On each wheel of a yard tractor this rotating piece joins wheel, brake disc and hub drive, and 160 are needed a year. From the wheel's seat, the datum, it takes outside a wheel of bore 281 mm with ten M20 screws on 335, and 50 inboard a brake disc of bore 170.2 mm with twelve M14 screws on 206; inside it runs on two opposed bearings 32018 X (140 outside diameter), whose backs lie 76 inboard and 12 outboard, with a 110 × 140 × 12 seal from 82 to 94 inboard, and it clears a standing ring gear of 198 diameter from 16 outboard. The drive's cover closes the outboard end at 80 with a 210 mm O-ring and brings 5.6 kN m, the brake gives 15 kN m, and the wheel carries 39 kN, 40 inboard, and 20 kN sideways at 500 mm radius, among spray and brake dust.

The shape is a stepped barrel with one large flange, which would waste most of a steel bar. Ductile iron, sand cast round a core and turned all over, comes close to it and is tough enough for kerb blows.

The wheel's flange is 380 mm across and 22 thick, about one diameter of M20 thread. Outboard of it the barrel is 280.6, so it centres the wheel. The disc has its own shoulder. Twelve M14 screws at 90 kN grip 12 × 90 × 0.15 × 0.103 = 16.7 kN m there, slightly more than the brake gives.

Both cups are pressed into 139.92 mm bores, against a land between them. The outboard room is 210 in diameter and leaves 6 mm round the ring gear. Its wall is still 35 thick, enough for eight M10 threads and four 12 mm pin holes on a 246 circle. The pins take the drive: 5.6 / (4 × 0.123) = 11.4 kN each. A chamfer at the mouth seats the O-ring.

CAD program (CadQuery, mm):

```python
"""Hub. z points outboard along the wheel's axis; the wheel's seat, the brief's datum, lies at z = 215."""

import cadquery as cq

HUB_BEARING, HUB_BEARING_U = (90, 140, 32), (139, 195)  # 32018 X
HUB_TIGHT = 0.08
OUTER_CONE_U = HUB_BEARING_U[1] + HUB_BEARING[2]
SPINDLE_FLANGE_U = 115
SPINDLE_FILLET = 6
HUB_U, HUB_FLANGE_U, DISC_SEAT_U, DISC_BOLT_R = (SPINDLE_FLANGE_U + SPINDLE_FILLET, 295), (193, 215), 165, 103
WHEEL_BOLTS = 10
WHEEL_BOLT_R = 167.5
WHEEL_BOLT = (20, 35)
WHEEL_BORE = 281
CAP_BOLT_R = 123
CAP_DOWEL = (12, 30)


def blind_holes(places, d, depth, drill=0.86):
    """Holes that end in the point of a drill of that share of their diameter."""
    point = cq.Solid.makeCone(drill * d / 2, 0, 0.3 * drill * d, cq.Vector(0, 0, -depth), cq.Vector(0, 0, -1))
    bores = places.circle(d / 2).extrude(-depth)
    return bores.union(places.eachpoint(lambda place: point.moved(place), True))


def chamfered(profile):
    """A turned profile (r, z), with a chamfer at each corner that has a third number."""
    points = []
    for before, corner, after in zip(profile[-1:] + profile[:-1], profile, profile[1:] + profile[:1]):
        here = cq.Vector(*corner[:2])
        cuts = [here + (cq.Vector(*other[:2]) - here).normalized() * corner[2] for other in (before, after)] if len(corner) > 2 else [here]
        points += [(round(p.x, 4), round(p.y, 4)) for p in cuts]
    return points


O_RING_SEAT = 4
SEAT_R = (HUB_BEARING[1] - HUB_TIGHT) / 2
HUB_ROOM_R = 105
BARREL_R = WHEEL_BORE / 2 - 0.2
HUB = [(SEAT_R, HUB_U[0], 1), (85, HUB_U[0], 1), (85, DISC_SEAT_U), (120, DISC_SEAT_U, 1), (120, HUB_FLANGE_U[0]), (190, HUB_FLANGE_U[0], 1), (190, HUB_FLANGE_U[1], 1), (BARREL_R, HUB_FLANGE_U[1]),
       (BARREL_R, HUB_U[1], 1), (HUB_ROOM_R, HUB_U[1], O_RING_SEAT), (HUB_ROOM_R, OUTER_CONE_U), (SEAT_R, OUTER_CONE_U, 1), (SEAT_R, HUB_BEARING_U[1]), (SEAT_R - 8, HUB_BEARING_U[1]),
       (SEAT_R - 8, HUB_BEARING_U[0] + HUB_BEARING[2]), (SEAT_R, HUB_BEARING_U[0] + HUB_BEARING[2])]
CAP_TAP = 26
DISC_TAP = 28
DOWEL_DEPTH = 15


def make_hub():
    cap_seat = cq.Workplane("XY", origin=(0, 0, HUB_U[1]))
    disc_seat = cq.Workplane(cq.Plane(origin=(0, 0, DISC_SEAT_U), xDir=(1, 0, 0), normal=(0, 0, -1)))
    wheel_screws = cq.Workplane("XY").polarArray(WHEEL_BOLT_R, 0, 360, WHEEL_BOLTS)
    disc_screws = disc_seat.polarArray(DISC_BOLT_R, 0, 360, 12)
    cap_screws = cap_seat.polarArray(CAP_BOLT_R, 22.5, 360, 8)
    cap_dowels = cap_seat.polarArray(CAP_BOLT_R, 0, 360, 4)  # these take the drive's torque
    return (
        cq.Workplane("XZ")
        .polyline(chamfered(HUB))
        .close()
        .revolve(360, (0, 0, 0), (0, 1, 0))
        .cut(wheel_screws.circle(WHEEL_BOLT[0] / 2).extrude(HUB_U[1]))
        .cut(blind_holes(cap_screws, 10, CAP_TAP))
        .cut(blind_holes(cap_dowels, CAP_DOWEL[0], DOWEL_DEPTH, 1))
        .cut(blind_holes(disc_screws, 14, DISC_TAP))
    )


result = make_hub()
```
